The motor that tilts a drone's camera is bolted to one side of a 3 mm bracket. Its angle sensor shows through a hole on the other side. Design a cover for that side, to keep fingers and grit off the sensor. Only 60 a year are needed, and they are used outdoors in dry weather.

Measure from the motor's axis and from the bracket's outer face, in mm. The bracket is a strip 22 wide with a round end, 38 across, centred on the axis. The motor's own M2.5 threads, 4 deep, lie behind the bracket on a 22 circle, at 45° to the bracket's length. Their screws should hold the cover too; we stock them 8 long. The sensor is 13 across and ends 0.5 below the bracket's face. A separate screw head, 4.7 across, stands at a radius of 24 and must stay reachable. There is no load beyond handling, but every gram rides on the gimbal.

Sixty covers a year don't repay a mould, so the cover is laser-sintered in PA12. It is a round shell, 40 mm across and 4 mm high, with 1.6 mm walls and a chamfered rim. The wall overhangs the bracket's round end by 1 mm, and its inner 0.6 mm rests on the bracket and keeps the grit out. At that diameter it passes the neighbouring screw head with about 1.6 mm to spare.

Four hollow pillars reach from the top down to the bracket. Each has a 2 mm floor for the screw's head, so an 8 mm screw passes the floor and the bracket and still enters the motor by 3 mm, without bottoming in its 4 mm thread. The screws clamp solid floors, and the thin shell is not squeezed.

The wells are 5.4 mm wide, enough for the head and key, and open at the top. The pillars are 7.8 mm across, which leaves 1.2 mm walls and keeps them 0.6 mm outside the sensor's edge.

Every gram rides on the gimbal, so the cover is only as high as its screws need. The sensor ends below the bracket's face, and the screw heads, about 1.4 mm high on their 2 mm floors, end 0.6 mm below the top. This takes 2.6 cm³ of PA12, about 2.6 g; a cover 14 mm high would weigh about 5.6 g and protect no better.

The part in build123d (millimetres):

```python
"""Motor cap."""

import math
from build123d import *

M25_CLEAR = 2.8
GM_D = 40
GM_PCD = 22
GM_HOLES = [(GM_PCD / 2 * math.cos(math.radians(a)), GM_PCD / 2 * math.sin(math.radians(a))) for a in (45, 135, 225, 315)]
MOTOR_CAP_H, MOTOR_CAP_SEAT = 4, 2  # just high enough to sink the screw heads
ON_FLOOR = (Align.CENTER, Align.CENTER, Align.MIN)


def aim(at, way):
    return Location(Plane(at, z_dir=way))


def bore(at, way, d, depth):
    with Locations(aim(at, way)):
        Cylinder(d / 2, depth, align=ON_FLOOR, mode=Mode.SUBTRACT)


def spun(points, mode=Mode.ADD):
    """A solid of revolution about z through (radius, height) points."""
    revolve(Face(Wire.make_polygon([(r, 0, z) for r, z in points])), Axis.Z, mode=mode)


r = GM_D / 2
with BuildPart() as cap:
    spun([(r - 1.6, 0), (r, 0), (r, MOTOR_CAP_H - 1), (r - 1, MOTOR_CAP_H), (0, MOTOR_CAP_H), (0, MOTOR_CAP_H - 1.6), (r - 1.6, MOTOR_CAP_H - 1.6)])
    with Locations(*GM_HOLES):
        Cylinder(3.9, MOTOR_CAP_H, align=ON_FLOOR)
    for x, y in GM_HOLES:
        bore((x, y, 0), (0, 0, 1), M25_CLEAR + 0.1, MOTOR_CAP_H)
        bore((x, y, MOTOR_CAP_SEAT), (0, 0, 1), 5.4, MOTOR_CAP_H)

result = cap.part
```
